- Holds a thin side plate at a fixed distance outside a robot's track frame, and also secures that frame on its post.
- Inner end: an M12 stud stands 17 mm out of the frame's outer face, through a 12.5 mm hole.
- Outer end: the side plate's inner face lies 72 mm from the frame's outer face. The plate is 3 mm thick, with an 11 mm hole for an M10 × 20 screw on the same axis.
- It must be possible to tighten it on the stud by hand tool before the plate goes on.
- Loads: the clamping force on the frame, and knocks on the side plate.
- Mud, rain and grit.
- 240 a year.

This piece is a nut and a spacer in one, so I turn it from 22 mm 6061 bar, 72 mm long, and anodise it. After its 0.5 mm chamfer, the end face still bears on a ring about 4 mm wide round the frame's 12.5 mm hole.

Each end has 20 mm of thread, M12 inside and M10 outside. The stud and the plate's screw each reach 17 mm in, so neither bottoms before the faces meet.

To tighten it, a 6 mm hole runs across the middle for a tommy bar. A hexagon or flats would also do, but would need milling or hexagon bar. The cross hole lies in the solid part between the two threads, more than 4 mm from the nearer drill point.

The model, in CadQuery:

```python
"""Standoff."""

import cadquery as cq

PITCH = {2.5: 0.45, 3: 0.5, 4: 0.7, 5: 0.8, 6: 1, 8: 1.25, 10: 1.5, 12: 1.75}
CORE = {2.5: 2.05, 3: 2.5, 4: 3.3, 5: 4.2, 6: 5, 8: 6.8, 10: 8.5, 12: 10.2}
STANDOFF_THREADS = ((10, 20), (12, 20))
TRACK_Y = 267
TRACK_FRAME_T = 10
FRAME_Y = TRACK_Y - TRACK_FRAME_T / 2
BAR_HOLE = 6
SKIRT_Y = 344


def pilot_depth(size, depth):
    return round(depth + 3 * PITCH[size], 1)


def tap(size, depth):
    """Blind threads, with the core hole and the drill's point behind them."""
    r, deep = CORE[size] / 2, pilot_depth(size, depth)
    return (
        cq.Workplane("XZ")
        .polyline([(0, 0), (0, -deep - 0.6 * r), (r, -deep), (r, -depth), (size / 2, -depth), (size / 2, 0)])
        .close()
        .revolve(360, (0, 0, 0), (0, 1, 0))
    )


STANDOFF_D, STANDOFF_L = 22, SKIRT_Y - FRAME_Y - TRACK_FRAME_T


def make_standoff():
    bar_hole = (
        cq.Workplane("YZ", origin=(0, 0, STANDOFF_L / 2))
        .circle(BAR_HOLE / 2)
        .extrude(STANDOFF_D, both=True)
    )
    return (
        cq.Workplane("XY")
        .circle(STANDOFF_D / 2)
        .extrude(STANDOFF_L)
        .faces("<Z or >Z")
        .edges()
        .chamfer(0.5)
        .cut(tap(*STANDOFF_THREADS[1]).rotate((0, 0, 0), (1, 0, 0), 180))
        .cut(tap(*STANDOFF_THREADS[0]).translate((0, 0, STANDOFF_L)))
        .cut(bar_hole)
    )


result = make_standoff()
```
